A breaker's supply terminal clamps a wire of up to 25 mm² in front of a fixed conductor and a comb-bar pin, 4 or 5 mm wide, behind it, and this conductor passes 8 A on to a 2 mm² flexible lead inside. From the clamp screw's axis, the housing holds it in a 1.52 mm wide slot: inward, a wall from 4.75 to 6.7 mm leaves only 6 mm of slot width, and outward a groove runs from 4.75 to 5.95 mm. A sliding steel cage, 8 mm wide inside, surrounds it and squeezes wire and pin against it with about 2.8 kN at 2.8 Nm; the lead is to be welded on in front of the slot, in a space that ends at a bimetal strip 11.6 mm inward, and 600,000 pieces are needed yearly.

The conductor must take clamping from both sides, stay put when a wire is pulled, and give the lead a place to be welded. I bend an L from 1.2 mm copper strip, 7.4 mm wide, and silver plate it to keep the contact resistance low.

The width covers a 5 mm pin and leaves 0.3 mm a side in the cage. Since the cage squeezes the copper between wire and pin, the 2.8 kN doesn't bend it.

Two side notches, 2.25 mm long, straddle the inner wall, so pulling or pushing a wire loads the wall and not the weld. They leave 5.8 × 1.2 = 7 mm² of copper, over three times the lead's section. The outer end sits 1.05 mm deep in the groove, which supports the tongue beyond the clamp.

The foot turns forward with a 1.2 mm inside radius. It has 2.6 mm of flat for the weld and stays 1.9 mm from the bimetal.

The model, in CadQuery:

```python
"""Upper tongue.

x runs from the housing's middle plane, y from the face of the mounting rail (the front is -y), z outward from the rail's centre line.
The clamp screw's axis is at z = 35.
"""

import cadquery as cq

PITCH = 17.5
SIDE = PITCH / 2
TONGUE_Y, TONGUE_T, TONGUE_W = -14.6, 1.2, 7.4
TONGUE_END = 40.8
NOTCH = (2.9, 28.15, 30.4)  # from the middle, from, to: the terminal wall keys into it
UPPER_TONGUE = [(TONGUE_Y, TONGUE_END), (TONGUE_Y, 25.9), (-19, 25.9)]


def strip(path, thickness, width, radius):
    """Feature: a strip bent along its middle line, with that radius inside the bends."""
    (y, top), (_, z), (end, _) = path
    t = thickness / 2
    bend_y, bend_z = y - t - radius, z + t + radius  # centre of the bend
    return (
        cq.Workplane("YZ")
        .moveTo(y + t, top)
        .lineTo(y + t, bend_z)
        .tangentArcPoint((bend_y, z - t), relative=False)
        .lineTo(end, z - t)
        .lineTo(end, z + t)
        .lineTo(bend_y, z + t)
        .tangentArcPoint((y - t, bend_z), relative=False)
        .lineTo(y - t, top)
        .close()
        .extrude(width / 2, both=True)
    )


x, z0, z1 = NOTCH
notches = (
    cq.Workplane("XZ", origin=(0, TONGUE_Y, 0))
    .pushPoints([(side * (x + SIDE) / 2, (z0 + z1) / 2) for side in (1, -1)])
    .rect(SIDE - x, z1 - z0)
    .extrude(1, both=True)
)

result = strip(UPPER_TONGUE, TONGUE_T, TONGUE_W, TONGUE_T).cut(notches)
```
